- Job: pushes and pulls a spider that sets the pitch of a helicopter's tail rotor blades, through the middle of the rotor's shaft.
- Datum: y to the right from the gearbox's centre.
- Shaft: hollow, from y = -187 to 52, bore 10.2 mm. The part turns with it at 3,346 rpm and slides in it.
- Spider: 14 mm thick, from y = -231.2 to -217.2, bore 8.05 mm. Its own guide pins take the torque.
- Bearing at the other end: 8 mm bore, 11 mm wide, from y = 77.5 to 88.5. Its outer ring does not turn.
- Travel from this position: 13.3 mm left, 8.5 mm right.
- Load: 600 N either way at the servo's peak.
- Dust and rain at the spider's end.
- 20 a year.

Strength isn't the issue: 600 N on the core of an M8 thread is about 18 MPa. Wear is, because the rod slides in its bore on every yaw correction, with dust about. So the rod is 42CrMo4, induction-hardened between the threads and ground. Bare, it would rust in the rain and could bind in its bore, so the middle has 0.02 mm of hard chrome. The 10 mm is the size over the chrome, so the steel is ground to 9.96 mm. Baking straight after plating drives out hydrogen, which could crack the hardened steel.

The middle is 10 mm, with 0.1 mm a side in the shaft. Both ends step down to 8 mm, which gives a square shoulder for the spider and one for the bearing. Beyond each of them, 15 mm of M8 thread takes a lock nut, so both push and pull go through solid faces. The threads stay soft, since hardened ones could crack.

Friction alone mustn't hold these nuts, because the rod turns and a lost nut means lost yaw control. So a split pin stands beyond each nut, in a 2 mm cross hole 11 mm out from the face that the nut seats on. An 11 mm thread would leave only 1.5 mm beyond a 9.5 mm nut, too little for the pin. With 15 mm, the hole starts 0.5 mm beyond the nut and has 3 mm of thread outside it.

The shoulders stand 30 and 25 mm outside the shaft's ends, so neither touches it at full travel. The bearing's seat is a few microns over size for a light press. Drawn bar needs turning only at its ends.

The model, in FreeCAD:

```python
"""Pitch rod. Its z is the brief's y, from the gearbox's centre."""

import math
import FreeCAD as App
import Part
from FreeCAD import Vector

TIGHT = 0.01  # interference of a bearing's ring: k5 on a shaft, M6 in a housing
LINK = 70
ROD_D = 10  # over 0.02 of hard chrome
TAIL_HORN = 42
TAIL_Y = -160
TAIL_PITCH = 8
ROD_BEARING = (8, 22, 11)
SLIDER_Y = 81
SLIDER = 15
THREAD = 15  # M8 at each end, from the face that its nut seats on
PIN_HOLE, PIN_AT = 2, 11  # for a split pin beyond each nut, and how far out from that face
EDGE = 0.5


def rod(d, begin, end):
    return Part.makeCylinder(d / 2, end - begin, Vector(0, 0, begin))


SLIDER_BEARING_Y = SLIDER_Y + SLIDER / 2 - ROD_BEARING[2]
SPIDER_Y, SPIDER = TAIL_Y + TAIL_HORN * math.sin(math.radians(TAIL_PITCH)) - LINK, 14

left, right = SPIDER_Y + SPIDER / 2, SLIDER_BEARING_Y
bottom, top = left - SPIDER - THREAD, right + ROD_BEARING[2] + THREAD

p = rod(8, bottom, left).multiFuse([
    rod(ROD_D, left, right),
    rod(ROD_BEARING[0] + TIGHT / 2, right, top),
]).removeSplitter()

ends = [e for e in p.Edges if min(abs(e.CenterOfMass.z - z) for z in (bottom, top)) < 1e-4]
p = p.makeChamfer(EDGE, ends)

for z in (left - SPIDER - PIN_AT, right + ROD_BEARING[2] + PIN_AT):
    p = p.cut(Part.makeCylinder(PIN_HOLE / 2, ROD_D, Vector(-ROD_D / 2, 0, z), Vector(1, 0, 0)))

result = p
Part.show(result)
```
